Background: a barrier arm lies flat against this part, which passes the drive's torque from a hub into the arm.

Requirements:
- The arm is an aluminium box section, 100 mm high and 45 mm thick. Its corners are bevelled by 10 mm along the height and 8 mm along the thickness.
- It is held by two M12 bolts on its centre line, 60 mm to each side of the shaft's axis. It ends 90 mm beyond the shaft.
- The steel hub is 60 mm across and ends in a spigot, 50 mm across and 4.5 mm long. A flat on the spigot, 22 mm from the axis, must face 45 degrees clockwise off the arm's length, seen from the arm's side, as it sets the hub's keyway.
- Torque: 210 Nm. Push along the arm: 2.4 kN.
- Outdoors, in splash and road salt.
- 1,000 a year.

The torque puts 210 / 0.12 = 1.75 kN across each bolt, at right angles to the arm. The push adds 2.4 / 2 = 1.2 kN along it, so each bolt carries √(1.75² + 1.2²) = 2.1 kN. A flat plate could pass that on, but I fold it to a channel: the sides stiffen the plate round the hub, and they catch the arm's edges if the bolts ever slip.

The channel is 5 mm S235, 170 mm long, so it stays just inside the arm's end. Inside it is 102 mm wide, 1 mm more than the arm on each side, which leaves room for paint. The sides stand 36 mm high overall. The bends have a 6 mm inside radius, which the arm's bevels clear, so the arm lies flat.

The hub's hole is a 50.4 mm circle with a flat at 45 degrees. It lets the hub in one way only, so the keyway is right without a welding gauge. Two 13 mm holes take the bolts. All of it is laser cut before folding, and the holder is powder coated after the hub is welded in.

CAD program (CadQuery, mm):

```python
"""Holder."""

import cadquery as cq

BOOM_W = 100
HOLDER_T, HOLDER_R, HOLDER_L, HOLDER_H, HOLDER_BOLT = 5, 6, 170, 36, 60
SPIGOT_D = 50
SPIGOT_FLAT = 22
HOLDER_HOLES = [(0, -HOLDER_BOLT, 13), (0, HOLDER_BOLT, 13)]
ROCKER_ANGLE = -45


def channel(width, height, t, r):
    """Channel along Y whose underside lies on z = 0, with inside bend radius r."""
    outer = (
        cq.Workplane("XY")
        .box(width, HOLDER_L, height, centered=(True, True, False))
        .edges("|Y and <Z")
        .fillet(r + t)
    )
    inner = (
        cq.Workplane("XY", origin=(0, 0, t))
        .box(width - 2 * t, HOLDER_L, height - t, centered=(True, True, False))
        .edges("|Y and <Z")
        .fillet(r)
    )
    return outer.cut(inner)


def holder_holes():
    """The flat sets the hub's keyway for welding."""
    flat = (
        cq.Workplane("XY")
        .box(SPIGOT_D, SPIGOT_D, HOLDER_T, centered=(False, True, False))
        .translate((SPIGOT_FLAT + 0.2, 0, 0))
        .rotate((0, 0, 0), (0, 0, 1), -ROCKER_ANGLE)
    )
    holes = cq.Workplane("XY").circle(SPIGOT_D / 2 + 0.2).extrude(HOLDER_T).cut(flat)
    for x, y, d in HOLDER_HOLES:
        holes = holes.union(cq.Workplane("XY").center(x, y).circle(d / 2).extrude(HOLDER_T))
    return holes


result = channel(BOOM_W + 2 * HOLDER_T + 2, HOLDER_H, HOLDER_T, HOLDER_R).cut(holder_holes())
```
